- Carries the operator's controls on a tug's sloping nose, and comes off with them for repair.
- Datum: middle of a 296 x 94 mm window in the panel beneath. M4 nuts sit at x = ±139, y = ±55.
- Free panel surface: x from -169 to 168, y from -72 to 68.
- Touch screen: bezel 135 x 98 mm, body 110 x 78 mm, M3 studs at ±62 and ±35 from its middle.
- Four fittings for 22.3 mm holes: stop button (40 mm head), main switch (bezel 50 x 32 mm), and two lamps (29 mm). The stop button's and switch's contact blocks are 36 mm high.
- Two push buttons for 7.3 mm holes, one to go with each lamp.
- The stop button must be easy to hit without touching the rest.
- Load: a hand's blow on the stop button. Indoor use.
- Mains wiring runs behind the panel. The panel is earthed, and the plate must be earthed to it through its screws.

Controls mounted on a plate of their own can be wired and tested on the bench, and four screws free them all. The plate is 316 x 124 mm, so it covers the window by 10 mm at each end and 15 mm above and below, where the M4 screws sit.

The stop button stands at the left end, at x = -120, with the main switch 50 mm above it. That keeps their contact blocks 14 mm apart and the 40 mm head clear of the switch's bezel. The two stand 25 mm below and above the window's middle, so their blocks end 25 + 18 = 43 mm from it and pass the window's edges with 4 mm to spare. With the pair 4 mm higher, the switch's block would end level with the upper edge (29 + 18 = 47 mm), and the plate would have no play there as it is lifted straight out.

The screen is centred at x = 21 in a 111 x 79 mm cut-out. The lamps stand 91 mm to each side of it, which leaves 9 mm beside its bezel, and each push button lies 36 mm below its lamp.

It is laser-cut from 1.52 mm DC01 and powder coated, with the seats of the four M4 screw heads masked: on bare metal the screws earth the plate to the panel. All openings come in the same cut, so changing a control costs only a new drawing.

CAD program (OpenSCAD, mm):

```openscad
// Face plate. The middle of the panel's window lies at (0, 72); the plate's back, on z = 0, rests on the panel.

$fn = 96;

SKIN_T = 1.52;
CLEAR_3 = 3.4;
CLEAR_4 = 4.5;
FACE_PLATE_W = 316;
FACE_PLATE_H = 124;
FACE_PLATE_V = 72;
FACE_SCREWS = [for (s = [-1, 1], t = [-1, 1]) [s * 139, FACE_PLATE_V + t * 55]];
SCREEN_AT = [21, 70];
SCREEN_CASE = [110, 78, 28];
SCREEN_STUDS = [for (s = [-1, 1], t = [-1, 1]) [s * 62, t * 35]];
AMBER_AT = [SCREEN_AT[0] - 91, 80];
GREEN_AT = [SCREEN_AT[0] + 91, 80];
SMALL_BUTTONS = [[AMBER_AT[0], 44], [GREEN_AT[0], 44]];
// their contact blocks pass the window with 4 to spare below and above
STOP_AT = [-120, 47];
SWITCH_AT = [-120, 97];
CONTROL_HOLE = 22.3;  // IEC 60947-5-1

module circles(points, d) {
    for (p = points)
        translate(p) circle(d = d);
}

module rounded_rectangle(w, h, r) {
    offset(r = r) square([w - 2 * r, h - 2 * r], center = true);
}

linear_extrude(height = SKIN_T)
    difference() {
        translate([0, FACE_PLATE_V])
            rounded_rectangle(FACE_PLATE_W, FACE_PLATE_H, 3);
        circles(FACE_SCREWS, CLEAR_4);
        circles([STOP_AT, SWITCH_AT, AMBER_AT, GREEN_AT], CONTROL_HOLE);
        circles(SMALL_BUTTONS, 7.3);
        translate(SCREEN_AT) {
            rounded_rectangle(SCREEN_CASE[0] + 1, SCREEN_CASE[1] + 1, 2);
            circles(SCREEN_STUDS, CLEAR_3 + 0.2);
        }
    }
```
